The underside of a robot's first link has an opening for reaching the elbow motor, its encoder and a circuit board. This part closes it. Datum: elbow axis, x away from the shoulder, depths below the metal frame, millimetres.

- Opening in the surrounding cover: R53.3 about the axis in front, about 111 wide at the rear edge, x −120.3, with R8.3 corners.
- The cover's outer face lies 27 deep. From x −88 back to the rear edge it curves up by about 3.7, and the hatch must continue it.
- A ledge of the cover, 3 wide, lies 2.5 inside that face. The hatch must press on it.
- M3 threads in the frame: (−107, ±41.5), (−49, ±41.5), (43, 0). The first two go through a floor 3 thick; the others are 8 deep.
- The encoder reaches 23.5 deep, and the motor's lead, 4 thick and flexible, 24.4.
- It carries no load but its screws and the cover's front, which rests on it by the ledge, and is opened for service. 100 a year, indoors.

The hatch is a curved skin with five tall bosses, which suits sintered nylon: no mould, and tough enough to be taken off again and again.

The skin is 2.5 mm thick, and 1.5 mm at its rim. That leaves 1 mm over the encoder, whose lowest point is 23.5 mm deep. The motor's lead has only 0.1 mm, but it can give. The edge is 0.3 mm smaller than the opening all round.

Bosses of 11 mm run up to the frame, so the screws clamp against metal and cannot bow the skin. But they meet the frame just as a skin of full thickness meets the ledge: such a hatch only touches the ledge, and sintering, good to about 0.3 mm, can leave the cover's front loose. So the inner face is cut back 1 mm over the ledge, and a self-adhesive strip of soft foam, 2 mm thick and 3 mm wide, is stuck there. With hatch and cover each 0.3 mm out, the gap is 1.6 mm at most, and the foam still presses. The cut is 4 mm wide, so that the ledge stays clear of the thicker skin when the hatch sits off centre. The heads sit at the bottom of 7.4 mm wells, only 5 mm from the frame. An M3 x 10 countersunk screw is then long enough and puts 5 mm into the front three threads. The rear two have only the floor's 3 mm, one screw diameter, which is enough for a cover. From outside only five small holes should show. The front three bosses start 26 mm deep, but there the rear two would stand up to 1.1 mm out of the curved face. They start 24.5 mm deep, within the skin.

The part in CadQuery (millimetres):

```python
"""Belly hatch. Here x starts at the shoulder's axis, with the elbow's at 280; z = 0 is the frame's underside, and depths are negative."""

import math
import cadquery as cq

ARM_L = 280
ARM_R = (70, 65)
BELLY, BELLY_STEP = (-5, -27), (82, 192)
COVER_WALL = 2.5
CLEAR = {2: 2.4, 3: 3.4, 4: 4.5, 5: 5.5, 6: 6.6}
SUNK_HEAD = 2.24  # ISO 10642: head over thread
RIB_X = (80, 231)
RIB_SCREW_Y = 41.5
HATCH_X = 160
HATCH_INSET = 12
HATCH_R = 8
FOAM_SEAT = (4, 1)  # width and depth; the foam is 3 wide and 2 thick, and is squeezed against the cover's ledge


def both_sides(*points):
    return [(x, s * y) for x, y in points for s in (-1, 1)]


RIB_SCREWS = both_sides(*((x, RIB_SCREW_Y) for x in RIB_X))
BELLY_FRONT_SCREWS = RIB_SCREWS + [(ARM_L + 43, 0)]
HATCH_REAR_SCREWS = both_sides((HATCH_X + 13, RIB_SCREW_Y))
HATCH_SCREWS = HATCH_REAR_SCREWS + BELLY_FRONT_SCREWS[2:]
ALL = 150  # a depth that goes through any piece


def bosses(points, d, low, high):
    return cq.Workplane("XY", origin=(0, 0, low)).pushPoints(points).circle(d / 2).extrude(high - low)


def above_belly(lift=0):
    """All that lies above the belly's stepped face, or above that face lifted so far."""
    near, far = (h + lift for h in BELLY)
    middle = (sum(BELLY_STEP) / 2, (near + far) / 2)
    front = 2 * ARM_L
    return (
        cq.Workplane("XZ")
        .moveTo(front, far)
        .lineTo(BELLY_STEP[1], far)
        # two like arcs, along x at both ends
        .tangentArcPoint(middle, relative=False)
        .tangentArcPoint((BELLY_STEP[0], near), relative=False)
        .lineTo(BELLY_STEP[0], 10)
        .lineTo(front, 10)
        .close()
        .extrude(ARM_L, both=True)
    )


def hatch_plan(grow=0):
    """The hatch's outline as a tall prism: the arm's straight flanks and round front, cut off at the rear."""
    big, small = (r - HATCH_INSET + grow for r in ARM_R)
    lean = math.acos((big - small) / ARM_L)
    rear = HATCH_X - grow
    rear_y = (big - rear * math.cos(lean)) / math.sin(lean)
    x, y = ARM_L + small * math.cos(lean), small * math.sin(lean)
    return (
        cq.Workplane("XY")
        .moveTo(rear, rear_y)
        .lineTo(x, y)
        .threePointArc((ARM_L + small, 0), (x, -y))
        .lineTo(rear, -rear_y)
        .close()
        .extrude(ALL, both=True)
        .edges("|Z and <X")
        .fillet(HATCH_R + grow)
    )


# what is cut from the skin's inner face, along the rim
foam_seat = (
    hatch_plan(1)
    .cut(hatch_plan(-FOAM_SEAT[0]))
    .intersect(above_belly(COVER_WALL - FOAM_SEAT[1]))
)

hatch = (
    hatch_plan()
    .intersect(above_belly())
    .cut(above_belly(COVER_WALL))
    .cut(foam_seat)
    .union(bosses(HATCH_REAR_SCREWS, 11, BELLY[1] + COVER_WALL, 0))  # they start higher, as the face curves up there
    .union(bosses(BELLY_FRONT_SCREWS[2:], 11, BELLY[1] + 1, 0))
    .cut(bosses(HATCH_SCREWS, 7.4, BELLY[1], BELLY[0]))
)

# the screws go in from below
screw_seats = cq.Workplane(cq.Plane(origin=(0, 0, BELLY[0]), xDir=(1, 0, 0), normal=(0, 0, -1)))
hatch = (
    hatch.copyWorkplane(screw_seats)
    .pushPoints(HATCH_SCREWS)
    .cskHole(CLEAR[3], SUNK_HEAD * 3, 90, depth=30)
)

result = hatch
```
